Front half of a toy robot's left arm, shoulder included, which swings a full turn. Measure x out from the robot's middle, heights from the shoulder axis, mm.

- Torso: a 17.8 chamber, x 30.6 to 33.55; a lip with a 13.4 bore to 35.15; a 16 opening beyond. Its side reaches x 37.3 below that, 35.2 lower down.
- Drive horn: a 7.6 barrel ending at x 34.1, with wings 9.8 fore-and-aft and 3 thick from 32.3. It must carry torque only.
- Rear half: the seam holds the axis and bends 34° forward from 25 down. Screws of 1.7 × 6 come from behind at (43.8, +0.5) and (45.7, −45.2); their heads bear 2.3 and 4.7 behind the seam, the lower on a 1.4 floor.
- Hand: wrist end at x 45.7, 17.5 ahead, 51 down, tilted 34°. Its 9.4 stem enters 3.2, with an 11.4 front flange from 1.7 on, notched 4.2 wide against turning.

Pull on the hand: 50 N down. 30,000 a year.

A 50 N pull at the hand acts 11.3 mm outside the torso's lip, a moment of 0.57 N m. The torso must take it, so the root ends in half a spool: a 13.2 mm journal on the lip and a 17.4 mm flange, 1.25 mm thick, in the chamber behind. The horn's barrel gets 0.2 mm of room all round and drives by its wings alone. The journal can drop 0.1 mm in the lip, so in a pocket 3.1 mm high, with 0.05 mm above and below the wings, a pull on the hanging arm would reach the horn first. The wings' pocket is therefore 3.3 mm high, 0.15 mm a side, and the rear half's designer is asked for the same height there. With both halves so, the journal lands on the lip while the wings still have 0.05 mm, and the horn carries torque only; the arm has 1.8° of slack each way.

Root, domed shoulder and arm are one ABS moulding with 1.6 mm walls (1.15 under the elbow band, 1.1 beside the hand's flange), so no joint lies between wrist and spool. The parting follows the bent seam, and all hollows open toward it.

At the wrist, a 1.55 mm end wall with a 9.6 mm bore holds the hand by its flange. The lower screw's boss is 3.7 mm thick and passes through the hand's notch, so it also keeps the hand from turning. At the shoulder screw a 0.8 mm spigot aligns the halves. The elbow is only a band, 0.45 mm deep.

CAD program (build123d, mm):

```python
"""Left front arm. Ahead is -y; z = 0 is the ground, 116.5 below the shoulder axis."""

import math
from bisect import bisect
from functools import cache
from itertools import accumulate
from build123d import *

FRONT = -1
BEHIND = [0, 1, 0]
WALL = 1.6
DRAFT = math.tan(math.radians(0.7))  # ribs, bosses and flat ends
LEAN = math.tan(math.radians(2))  # skins at their seam
SMALL = (1.7, 6, 3.2, 3.5)
SPIGOT = 0.8
SEAT = 2.3
PLAY = 0.1  # a side, round what lies in a pocket
SHOULDER_Z = 116.5
ARM_X, WRIST_Y, WRIST_Z, BEND = 45.7, -17.5, 65.5, 34
ELBOW_Z = WRIST_Z - WRIST_Y / math.tan(math.radians(BEND))
ARM = [(58, 41.2, ARM_X, 50.2, 6, 6, 2.25), (65.5, 39, ARM_X, 52.4, 7.9, 8, 2.25), (72, 37.5, ARM_X, 53.9, 9.7, 9.8, 2.25), (78.5, 36.9, ARM_X, 54.5, 10.6, 10.2, 2.25),
       (84, 37.3, ARM_X, 54.1, 10, 9.8, 2.3), (87, 37.4, 45.6, 54, 9.4, 10.4, 2.45), (90.5, 36.6, 45.4, 54.8, 9.8, 10.4, 2.65), (95, 36.5, 45.2, 54.9, 9.9, 10, 2.7),
       (101, 36.9, 45.2, 54.4, 9.7, 9.6, 2.7), (108, 38, 45.3, 53.3, 8.8, 8.7, 2.6), (113, 39.6, 45.5, 51.8, 7.4, 7.4, 2.4)]
SHOULDER = [(0, (38.3, 0, 124.3), (40.2, 0, 126.3)), (28, (38.3, 3.7, 123.3), (40.1, 4.9, 124.8)), (56, (38.4, 6.5, 120.8), (40.1, 8.2, 121.3)),
            (88, (38.7, 7.8, 116), (40.6, 9.9, 116.8)), (124, (39.6, 7.2, 109.4), (43.1, 10, 113.4)), (148, (44.6, 7.5, 105.9), (47.2, 9.3, 111.8)),
            (162, (48.9, 5.3, 105.5), (51.3, 7.4, 111.1)), (172, (50.8, 2.7, 105.6), (54.4, 4.1, 110.9)), (180, (51.3, 0, 105.7), (55.4, 0, 110.9))]
PLATE_AT, PLATE_SIZE, PLATE_FULL, PLATE_CROWN = (41, 0, 112.5), (14.5, 10.2, 13.9), 2.25, (50.6, 0, 121.6)  # the dome: centre, half sizes, fullness, middle
ROOT_D, ROOT_END, CAP_SCREW = 15.6, 37, (43.8, 117)
ELBOW_LINES = ([(-12, 96.2), (-6, 92.9), (0, 91), (6, 92.4), (12, 95.4)], [(-16, 86.9), (-8, 87.4), (-2.6, 87.5), (2, 85.7), (12, 82)])
STEP = 0.45  # depth of the elbow band
ARM_SCREW_Z, ARM_SEAT = 71.3, 3.3
SPOOL_IN, SPOOL_FLANGE, SPOOL_LIP, SPOOL_BOSS_D, SPOOL_FLANGE_D, SPOOL_D = 30.7, (32.2, 33.45), 1.6, 11.6, 17.4, 13.2  # the root ends in a spool on the torso's lip
SPOOL_END = SPOOL_FLANGE[1] + SPOOL_LIP + 2 * PLAY
BARREL_D, WINGS, WINGS_X = 7.6, (9.8, 3), (32.3, 34.1)  # the shoulder horn
WRIST_D = 9.4
WRIST_FLANGE_D = 11.4


def even(rows, count):
    """Rows at even steps on smooth curves through the given ones."""
    steps = [math.dist(a, b) for a, b in zip(rows, rows[1:])]
    rates = [[(v - u) / h for u, v in zip(a, b)] for a, b, h in zip(rows, rows[1:], steps)]
    slopes = [[(p * k + q * h) / (h + k) for p, q in zip(a, b)] for a, b, h, k in zip(rates, rates[1:], steps, steps[1:])]
    slopes = [[2 * r - s for r, s in zip(rates[0], slopes[0])], *slopes, [2 * r - s for r, s in zip(rates[-1], slopes[-1])]]
    run, out = [0, *accumulate(steps)], []
    for i in range(count):
        s = run[-1] * i / (count - 1)
        k = min(bisect(run, s), len(steps)) - 1
        h, t = steps[k], (s - run[k]) / steps[k]
        out.append([(1 + 2 * t) * (1 - t) ** 2 * a + t * (1 - t) ** 2 * h * p + t * t * (3 - 2 * t) * b + t * t * (t - 1) * h * q
                    for a, b, p, q in zip(rows[k], rows[k + 1], slopes[k], slopes[k + 1])])
    return out


def oval(angle, full):
    """A point of the unit oval: full = 2 is a circle, 5 nearly a square."""
    c, s = math.cos(angle), math.sin(angle)
    r = (abs(c) ** full + abs(s) ** full) ** (-1 / full)
    return r * c, r * s


def arch(low, crest, high, depth, full, points):
    """Half a section from high over the crest to low. It leans in for draft and runs one point past the seam."""
    ovals = [oval(math.pi * k / 2 / points, full[k < points]) for k in range(-1, 2 * points + 2)]
    return [(crest + ((high - crest if c > 0 else crest - low) - LEAN * depth * s) * c, depth * s) for c, s in ovals]


def inward(grid, inset, along, closed):
    """The grid moved square to its surface; the two end sections stay plane, square to the axis `along`."""
    last, n = len(grid) - 1, len(grid[0])

    def normal(i, j):
        before, after = ((j - 1) % n, (j + 1) % n) if closed else (max(j - 1, 0), min(j + 1, n - 1))
        return (grid[min(i + 1, last)][j] - grid[max(i - 1, 0)][j]).cross(grid[i][after] - grid[i][before]).normalized()

    middle = grid[last // 2]
    way = math.copysign(1, normal(last // 2, n // 2).dot(sum(middle, Vector()) / n - middle[n // 2]))
    moved = [[p + normal(i, j) * (way * inset) for j, p in enumerate(row)] for i, row in enumerate(grid)]
    for i in (0, last):
        level = sum(p.dot(along) for p in moved[i]) / n
        moved[i] = [p + along * (level - p.dot(along)) for p in moved[i]]
    return moved


def lofted(grid, inset=0, along=(0, 0, 1), closed=False):
    """A solid through rows of points, `inset` under their surface."""
    grid = [[Vector(p) for p in row] for row in grid]
    wires = []
    for row in inward(grid, inset, Vector(along), closed) if inset else grid:
        curve = Edge.make_spline(row, periodic=closed, parameters=list(range(len(row) + closed)))
        wires.append(Wire([curve] if closed else [curve, Edge.make_line(row[-1], row[0])]))
    return Solid.make_loft(wires)


def arm_seam(z):
    """The y of the arm's seam: plumb above the elbow, bent forward below it."""
    return -math.tan(math.radians(BEND)) * (ELBOW_Z - z + math.hypot(ELBOW_Z - z, 1.5)) / 2


@cache
def arm_skin(side, inset=0):
    return lofted([[(x, arm_seam(r[0]) + side * d, r[0]) for x, d in arch(*r[1:4], r[4 + (side > 0)], (r[6], r[6]), 6)] for r in even(ARM, 26)], inset)


def on_plate(point, inset):
    """Where the line from the dome's centre through this point meets the dome."""
    way = Vector(point) - Vector(PLATE_AT)
    x, y, z = (abs(v) / (half - inset) for v, half in zip(way, PLATE_SIZE))
    return Vector(PLATE_AT) + way / (math.hypot(x, z) ** PLATE_FULL + y ** PLATE_FULL) ** (1 / PLATE_FULL)


@cache
def shoulder_skin(inset=0):
    """Root, flare and plate in one, creased at the plate's rim only."""
    r, start, crown, flares, domes = ROOT_D / 2 - inset, SPOOL_END + inset, Vector(PLATE_CROWN), [], []
    for angle, foot, rim in SHOULDER:
        a, b = (Vector(x, r * math.sin(math.radians(angle)), SHOULDER_Z + r * math.cos(math.radians(angle))) for x in (start, ROOT_END + inset / 2))
        foot = Vector(foot) + (Vector(PLATE_AT[0] + 3, 0, SHOULDER_Z) - Vector(foot)).normalized() * 1.2 * inset
        rim = on_plate(Vector(rim) + (crown - Vector(rim)).normalized() * 0.5 * inset, inset)
        blend = Edge.make_bezier(b, b + (0.7, 0, 0), foot, (foot + rim) / 2)
        flares.append([a, (a + b) / 2, *(blend.position_at(k / 6, PositionMode.PARAMETER) for k in range(7)), (foot + rim * 3) / 4, rim])
        domes.append([rim, *(on_plate(rim + (crown - rim) * k / 8.3, inset) for k in range(1, 9))])
    tip = Plane(domes[0][-1], z_dir=(domes[0][-1] - domes[-1][-1]).cross(Vector(BEHIND)))

    def ring(half):
        points = [*half, *(Vector(p.X, -p.Y, p.Z) for p in half[-2:0:-1])]
        return Wire([Edge.make_spline(points[4:] + points[:4], periodic=True, parameters=list(range(len(points) + 1)))])

    for dome in domes:
        dome[-1] -= tip.z_dir * (dome[-1] - tip.origin).dot(tip.z_dir)
    flare, plate = ([ring(half) for half in zip(*lines)] for lines in (flares, domes))
    return Solid(Shell([Face(flare[0]), *Shell.make_loft(flare).faces(), *Shell.make_loft(plate).faces(), Face(plate[-1])])).fix()


def block(x0, x1, y0, y1, z0, z1):
    return Solid.make_box(abs(x1 - x0), abs(y1 - y0), abs(z1 - z0), Plane((min(x0, x1), min(y0, y1), min(z0, z1))))


def cone(a, b, d, d_end=None):
    plane, length = Plane(a, z_dir=Vector(b) - Vector(a)), math.dist(a, b)
    return Solid.make_cone(d / 2, d_end / 2, length, plane) if d_end else Solid.make_cylinder(d / 2, length, plane)


def bore(x, z, y0, y1, d):
    return cone((x, y0, z), (x, y1, z), d)


def pin(x, z, y0, y1, d, draft=DRAFT):
    """A round boss or recess along y: d at y0, and wider by its draft toward y1."""
    return cone((x, y0, z), (x, y1, z), d, d + 2 * draft * abs(y1 - y0))


def between(a, b):
    """A solid between two outlines of straight sides."""
    return Solid.make_loft([Wire.make_polygon(a), Wire.make_polygon(b)], ruled=True)


def corners(u0, u1, v0, v1, grow):
    (u0, u1), (v0, v1) = sorted((u0, u1)), sorted((v0, v1))
    return [(u0 - grow, v0 - grow), (u1 + grow, v0 - grow), (u1 + grow, v1 + grow), (u0 - grow, v1 + grow)]


def rib(x0, x1, z0, z1, y0, y1, draft=DRAFT):
    """A rib or pocket along y: true size at y0, and wider by its draft toward y1."""
    return between(*[[(x, y, z) for x, z in corners(x0, x1, z0, z1, draft * abs(y - y0))] for y in (y0, y1)])


def turned(profile, origin=(0, 0, 0), axis=(0, 0, 1)):
    """A round solid from (radius, distance along the axis)."""
    plane = Plane(origin, z_dir=axis).rotated((0, 0, 0))
    outline = Wire.make_polygon([plane.from_local_coords((r * math.cos(1), r * math.sin(1), h)) for r, h in profile])
    return Solid.revolve(Face(outline), 360, Axis(origin, axis))


def prism(way, *curves):
    """A solid drawn along `way` from smooth curves through points, whose ends are joined by straight lines."""
    edges = [Edge.make_spline([Vector(p) for p in c]) for c in curves if len(c) > 1]
    edges += [Edge.make_line(a[-1], b[0]) for a, b in zip(curves, (*curves[1:], curves[0]))]
    return Solid.extrude(Face(Wire(edges)), Vector(way))


def across(*curves):
    """A prism right across the robot, from curves in the side view (y, z)."""
    return prism((160, 0, 0), *[[(-80, y, z) for y, z in c] for c in curves])


def pilot(places, y0, y1, screw):
    """Pilot holes from y0 down to y1, with draft."""
    return [pin(x, z, y1, y0, 0.8 * screw[0] - DRAFT * abs(y1 - y0)) for x, z in places]


def clearance(places, y0, y1, screw):
    return [bore(x, z, y0, y1, screw[0] + 0.3) for x, z in places]


def seam_bosses(places, side, screw):
    """Bosses that close a pair of shells: slim in front, wide enough for the head's recess behind."""
    return [pin(x, z, -side * 8, side * 36, screw[3] + 1.9 if side > 0 else 2.1 * screw[0]) for x, z in places]


def seam_spigots(places, screw):
    return [cone((x, -0.5, z), (x, SPIGOT, z), 1.9 * screw[0], 1.8 * screw[0]) for x, z in places]


def seam_holes(places, side, screw, spigots=True, seat=SEAT):
    if side < 0:
        return pilot(places, 2, seat - screw[1] - 1.2, screw)
    sockets = [cone((x, -0.5, z), (x, SPIGOT + 0.1, z), 1.9 * screw[0] + 0.15, 1.8 * screw[0] + 0.15) for x, z in places if spigots]
    return sockets + clearance(places, -1, seat + 1, screw) + [pin(x, z, seat, 40, screw[3] - 0.15) for x, z in places]


def take(*tools):
    """Cut these from the piece that is being built."""
    add(list(tools), mode=Mode.SUBTRACT)


def beyond_level(z, up, side, rise):
    """All above or below a flat end, which slopes away from the seam for draft."""
    return across([(-side * 10, z - 10 * rise)], [(side * 60, z + 60 * rise)], [(side * 60, z + up * 20)], [(-side * 10, z + up * 20)])


def wrist_place():
    return Pos(ARM_X, WRIST_Y, WRIST_Z) * Rot(-BEND, 0, 0)


def wrist_bore(side, grow=0):
    """The seat of the hand's stem; in the rear half it is tapered, to free it from the core."""
    d = WRIST_D + 2 * PLAY + 2 * grow
    return wrist_place() * (cone((0, 0, -32), (0, 0, 8), d + 1.26, d - 0.24) if side > 0 else cone((0, 0, -40), (0, 0, 8), d))


def arm_side(side, start=0):
    """All that lies on that side of the arm's seam."""
    levels = [50, 62, 74, 82, 86, 88.5, 90.5, 92.5, 95, 99, 107, 120, 135]
    seam = [(arm_seam(z) + side * start, z) for z in levels]
    return across(seam, [(side * 70, levels[-1])], [(side * 70, levels[0])])


def horn_seat(side, grow=0):
    """The room in the spool where the shoulder horn floats, driving the arm by its wings. They have more room than the journal has in the lip."""
    r, wall = BARREL_D / 2 + 0.2 + grow, WINGS_X[1] + 1.5
    return [turned([(0, SPOOL_IN - 0.6), (r, SPOOL_IN - 0.6), (r, wall - 0.2), (SPOOL_D / 2 - WALL + grow, wall + 0.8), (SPOOL_D / 2 - WALL + grow, ROOT_END + 1), (0, ROOT_END + 1)], (0, 0, SHOULDER_Z), (1, 0, 0)),
            rib(WINGS_X[0] - 0.25 - grow, WINGS_X[1] + 0.25 + grow, SHOULDER_Z - WINGS[1] / 2 - 0.15 - grow, SHOULDER_Z + WINGS[1] / 2 + 0.15 + grow, side * (WINGS[0] / 2 + 0.25 + grow), -side)]


def arm_shell(side, inside):
    """What both halves of the left arm share: spool, shoulder, elbow band and wrist."""
    boss, flange, journal = SPOOL_BOSS_D / 2, SPOOL_FLANGE_D / 2, SPOOL_D / 2
    with BuildPart() as room:
        add(arm_skin(side, WALL))
        take(beyond_level(WRIST_Z + 3.2, -1, side, DRAFT), wrist_place() * block(-15, 15, -15, 15, WALL, -15))
        add(shoulder_skin(WALL))
        take(*seam_bosses([CAP_SCREW], side, SMALL), *inside)
    with BuildPart() as shell:
        add(arm_skin(side))
        take(wrist_place() * block(-15, 15, -15, 15, 0, -15))
        take(across(ELBOW_LINES[0], ELBOW_LINES[1][::-1]) - arm_skin(side, STEP))
        add(shoulder_skin())
        add(turned([(0, SPOOL_IN), (boss - 0.3, SPOOL_IN), (boss, SPOOL_IN + 0.3), (boss, SPOOL_FLANGE[0] - 0.03), (flange, SPOOL_FLANGE[0]), (flange, SPOOL_FLANGE[1] - 0.03),
                    (journal, SPOOL_FLANGE[1]), (journal, SPOOL_END + 1), (0, SPOOL_END + 1)], (0, 0, SHOULDER_Z), (1, 0, 0)))
        take(arm_side(-side))
        take(room.part)
        take(wrist_bore(side))
        for cut in horn_seat(side):
            take(cut)
    return shell.part


def wrist_groove(grow=0):
    """Room for the hand's flange behind the wrist's wall."""
    return wrist_place() * cone((0, 0, WALL - 0.05 - grow), (0, 0, 8), WRIST_FLANGE_D + 0.4 + 2 * grow)


@cache
def make_left_front_arm():
    seam = arm_seam(ARM_SCREW_Z)
    with BuildPart() as arm:
        add(arm_shell(FRONT, []))
        take(wrist_groove())
        add(pin(ARM_X, ARM_SCREW_Z, seam + ARM_SEAT, seam - 8.2, 3.7))  # the boss also keys the hand
        add(seam_spigots([CAP_SCREW], SMALL))
        take(*pilot([(ARM_X, ARM_SCREW_Z)], seam + ARM_SEAT + 1, seam - 5, SMALL), *seam_holes([CAP_SCREW], FRONT, SMALL))
    return arm.part


result = make_left_front_arm()
```
